- Holds a microscope slide, 76 x 26 x 1 mm, on a round glass stage plate with at least 1 N.
- Datum: centre of the plate's top face, which is flush with the deck around it.
- The part turns on a post 55 mm behind the centre and 52 mm to one side. It should be able to reach the centre.
- The post offers an 8 mm shoulder, 2 mm above the plate, and an M3 stud. A 9 mm nut clamps the part there.
- The slide is pushed in under the free end, or that end is lifted 3 mm by a finger with no more than 2.4 N.
- Wiped with water and 70% ethanol.
- 6,000 a year, two on each stand.

A leaf that is flexed daily and wiped with alcohol calls for stainless spring strip. At 6,000 a year it is stamped, from 0.6 mm 301.

The post stands 75.7 mm from the plate's centre, so the leaf touches down about 76 mm from the stud. The leaf tapers from 9 mm at the eye to 4.5 mm at the tip, which spreads the bending along it. The eye stays flat for 9 mm, beyond the nut's edge, and has a 3.2 mm hole for the stud.

This is the shape as it sits, except that the bend at the toe is drawn 0.17 mm into the plate, which in fact holds it up. The leaf is bent 5° further before fitting, which should press with about 1.2 N on the bare plate; that is to be tested. Lifted with 2.4 N at 80 mm, the section at the nut's edge sees 2.4 x 75.5 / 0.525 = 345 MPa, well within spring-hard strip.

The toe turns up 25° and ends about 2 mm above the plate, so a 1 mm slide goes under it. Bend radii are at least 3 mm, five thicknesses, because hard strip cracks in tight bends.

The part in build123d (millimetres):

```python
"""Stage clip. The origin is on the stud's axis at the eye's underside, 2 mm above the plate; the leaf runs to +x, and z is up."""

from math import cos, radians, sin
from build123d import *

CUT = Mode.SUBTRACT
post_collar = 2
clip_hole = 3.2
clip_t, clip_root_w, clip_tip_w, clip_flat, clip_reach, clip_toe, clip_bend_r, clip_toe_up = 0.6, 9, 4.5, 9, 77, 5, 3, 25


def polar(r, angle):
    return r * cos(radians(angle)), r * sin(radians(angle))


clip_knee = (clip_reach, -post_collar - 0.2)


def clip_outline():
    """The leaf from above, and its flat: an eye, and a taper to a round tip."""
    tip = clip_reach + clip_toe - clip_tip_w / 2
    with BuildSketch() as sketch:
        Circle(clip_root_w / 2)
        with Locations((tip, 0)):
            Circle(clip_tip_w / 2)
        Polygon((0, -clip_root_w / 2), (tip, -clip_tip_w / 2), (tip, clip_tip_w / 2), (0, clip_root_w / 2), align=None)
        Circle(clip_hole / 2, mode=CUT)
    return sketch.sketch


toe = Vector(clip_knee) + Vector(polar(clip_toe / cos(radians(clip_toe_up)), clip_toe_up))
with BuildPart() as part:
    with BuildSketch(Plane.XZ):
        with BuildLine():
            FilletPolyline((-clip_root_w, 0), (clip_flat, 0), clip_knee, toe, radius=clip_bend_r + clip_t)
            offset(amount=clip_t, side=Side.LEFT)
        make_face()
    extrude(amount=clip_root_w, both=True)
    extrude(clip_outline(), amount=2 * post_collar, both=True, mode=Mode.INTERSECT)

result = part.part
```
